One hand holds this sleeve still while the other tightens a keyless drill chuck. It also covers the moving tails of the jaws. Heights run forward from the rear face of the chuck's body, where the drill begins.

- Body shank: 16 mm diameter, with six half-round keyways of 3 mm diameter, open at the rear and 7 mm long. A waist of 15.1 mm diameter runs from 14.9 to 17.3.
- Jaw tails: three 5.95 mm rods, leaning 16°, in line with every second keyway. Fully open, they reach radius 18.95 and back to 4.0.
- Turning front sleeve: a 39.2 mm lip reaches back to 15.2; its full 40.8 mm diameter starts at 17.1.
- The chuck must pass through a 43 mm ring, and the sleeve must not touch the drill.
- Torque: 8 N m, from damp hands.
- Fitting: pushed on from behind, without tools or loose fasteners, in any keyway position.
- 200,000 a year.

Keys, catches and grip grooves in one cheap piece point to moulding, in PA6-GF30 for stiffness.

A full 2.4 mm wall outside the tails would make the sleeve 44.5 mm across, too big for the ring. I hollow the wall only where tails can come, with 0.3 mm of clearance, and keep it at 42.6 mm. There are six hollows, one at each key, so any position fits. Under a groove the wall there is about 1.3 mm.

Six half-round keys take the torque: 8 N m at 8 mm radius is 167 N each, about 18 MPa on a flank of 1.5 x 6.1 mm. Their tapered ends find the keyways and land on the floors.

Between the keys, six fingers snap 0.4 mm barbs into the waist. They are over 9 mm long and, past the root, about 1 to 1.2 mm thick behind the barbs, so they strain by only about 1 % going on. Openings behind the barbs let the mould form them without slides.

The sleeve starts 0.3 mm ahead of the drill. Its front rim laps over the other sleeve's lip.

The part in CadQuery (millimetres):

```python
"""Rear sleeve. A fluted cup with room for the jaws' tails, keyed to the body and snapped onto it; the small offsets in its section are draft."""

from math import radians, tan
import cadquery as cq

SHANK_D = 16  # seat of the rear sleeve
SPLINES, SPLINE_D, SPLINE_L = 6, 3, 7  # half-round keyways, which take the hand's torque from the rear sleeve
WAIST_Z = 14.9
FLUTES, FLUTE_DEPTH, FLUTE_W = 72, 0.6, 1.5
REAR_R, REAR_Z, REAR_TOP, REAR_FLUTE_TOP = 21.3, 0.3, 16.6, 14
REAR_DRAFT, REAR_ROUND, RIM_ROUND = 0.8, 0.9, 0.4
WALL, HUB_BORE = 2.4, SHANK_D - 0.04  # snug on the shank
KEY_LEAD = 0.6  # lead-in at the keys' front ends
CATCH_W, CATCH_ROOT, CATCH_TIP = 3.5, 1.35, 1  # six fingers ahead of the hub, between its keys
BARB, BARB_Z, BARB_L = 0.4, WAIST_Z + 0.1, 1.4
HOLLOW_R, HOLLOW_Z, HOLLOW_D = 19.25, 4, 8  # room in the rear sleeve's wall for the open jaws' tails, one at each key
LIP_R = 19.6
LIP_Z = 15.2
INNER_ROUND = 1


def flute(start, end):
    """One groove between two rounded ribs; its floor runs from start to end, each (r, z)."""
    a, b = cq.Vector(start[0], 0, start[1]), cq.Vector(end[0], 0, end[1])
    top, half = FLUTE_DEPTH + 0.1, FLUTE_W / 2
    outline = (
        cq.Workplane("XY", origin=a.toTuple())
        .moveTo(top, -half)
        .radiusArc((FLUTE_DEPTH / 4, -half / 3), -1.3)
        .threePointArc((0, 0), (FLUTE_DEPTH / 4, half / 3))
        .radiusArc((top, half), -1.3)
        .lineTo(top + 0.4, half + 0.05)
        .lineTo(top + 0.4, -half - 0.05)
        .close()
        .val()
    )
    return cq.Solid.extrudeLinear(cq.Face.makeFromWires(outline), b - a)


def catch_bars():
    """Drafted bars across the axis, as wide as the rear sleeve's catches."""
    bar = (
        cq.Workplane("XY", origin=(0, 0, REAR_Z))
        .rect(SHANK_D + 2 * WALL, CATCH_W + 0.3)
        .extrude(BARB_Z + BARB_L, taper=0.8)
        .rotate((0, 0, 0), (0, 0, 1), 180 / SPLINES)
    )
    bars = bar
    for i in range(1, SPLINES // 2):
        bars = bars.union(bar.rotate((0, 0, 0), (0, 0, 1), i * 360 / SPLINES))
    return bars


def catch_windows():
    """The drafted room behind the barbs, out through the hub."""
    cone = cq.Solid.makeCone(SHANK_D / 2 + 0.2, SHANK_D / 2 + 0.03, BARB_Z)
    return cq.Workplane(obj=cone).intersect(catch_bars())


hub, floor_z, tip = HUB_BORE / 2, REAR_Z + WALL, BARB_Z + BARB_L
band = REAR_R - 0.03
foot = band - (REAR_FLUTE_TOP - REAR_Z) * tan(radians(REAR_DRAFT))
rebate, rebate_z, inner = LIP_R + 0.3, LIP_Z - 0.5, REAR_R - FLUTE_DEPTH - WALL

catches = (
    cq.Workplane("XZ")
    .polyline([
        (hub, SPLINE_L), (hub + CATCH_ROOT + 0.4, SPLINE_L), (hub + CATCH_ROOT, SPLINE_L + 0.6), (hub + CATCH_TIP, tip), (hub + 0.1, tip),
        (hub - BARB, BARB_Z + 0.4), (hub - BARB, BARB_Z), (hub, BARB_Z),
    ])
    .close()
    .revolve(360, (0, 0, 0), (0, 1, 0))
    .intersect(catch_bars())
)

hollow = (
    cq.Workplane(obj=cq.Solid.makeCone(HOLLOW_D / 2, HOLLOW_D / 2 + 0.15, REAR_TOP - HOLLOW_Z, cq.Vector(0, 0, HOLLOW_Z)))
    .faces("<Z").edges().fillet(INNER_ROUND)
    .val()
)
hollows = (
    cq.Workplane("XY")
    .polarArray(HOLLOW_R - HOLLOW_D / 2, 0, 360, SPLINES)
    .eachpoint(lambda loc: hollow.moved(loc))
)

section = cq.Sketch().polygon([
    (hub, REAR_Z), (foot, REAR_Z), (band, REAR_FLUTE_TOP), (REAR_R, REAR_TOP), (rebate + 0.05, REAR_TOP), (rebate, rebate_z),
    (inner + 0.3, rebate_z), (inner, floor_z), (hub + WALL, floor_z), (hub + WALL - 0.1, SPLINE_L), (hub + 0.07, SPLINE_L), (hub, REAR_Z),
])
for corner, radius in (((foot, REAR_Z), REAR_ROUND), ((REAR_R, REAR_TOP), RIM_ROUND), ((rebate, rebate_z), RIM_ROUND),
                       ((inner, floor_z), INNER_ROUND), ((hub + WALL, floor_z), INNER_ROUND)):
    section = section.reset().vertices(cq.selectors.NearestToPointSelector((*corner, 0))).fillet(radius)
section.reset()

key_l = SPLINE_L - KEY_LEAD - REAR_Z
key = (
    cq.Workplane("XY", origin=(SHANK_D / 2, 0, REAR_Z))
    .circle(SPLINE_D / 2)
    .extrude(key_l, taper=0.55)
    .faces(">Z").workplane()
    .circle(SPLINE_D / 2 - key_l * tan(radians(0.55)))
    .extrude(KEY_LEAD, taper=30)  # the keys' ends find the keyways and land on their floors
    .val()
)
keys = cq.Workplane("XY").polarArray(0, 0, 360, SPLINES).eachpoint(lambda loc: key.moved(loc))

groove = flute((band - FLUTE_DEPTH + 0.05, REAR_FLUTE_TOP), (foot - FLUTE_DEPTH - 0.05, 0))
grooves = cq.Workplane("XY").polarArray(0, 0, 360, FLUTES).eachpoint(lambda loc: groove.moved(loc))

result = (
    cq.Workplane("XZ")
    .placeSketch(section)
    .revolve(360, (0, 0, 0), (0, 1, 0))
    .union(keys)
    .union(catches)
    .cut(catch_windows())
    .cut(hollows)
    .cut(grooves)
)
```
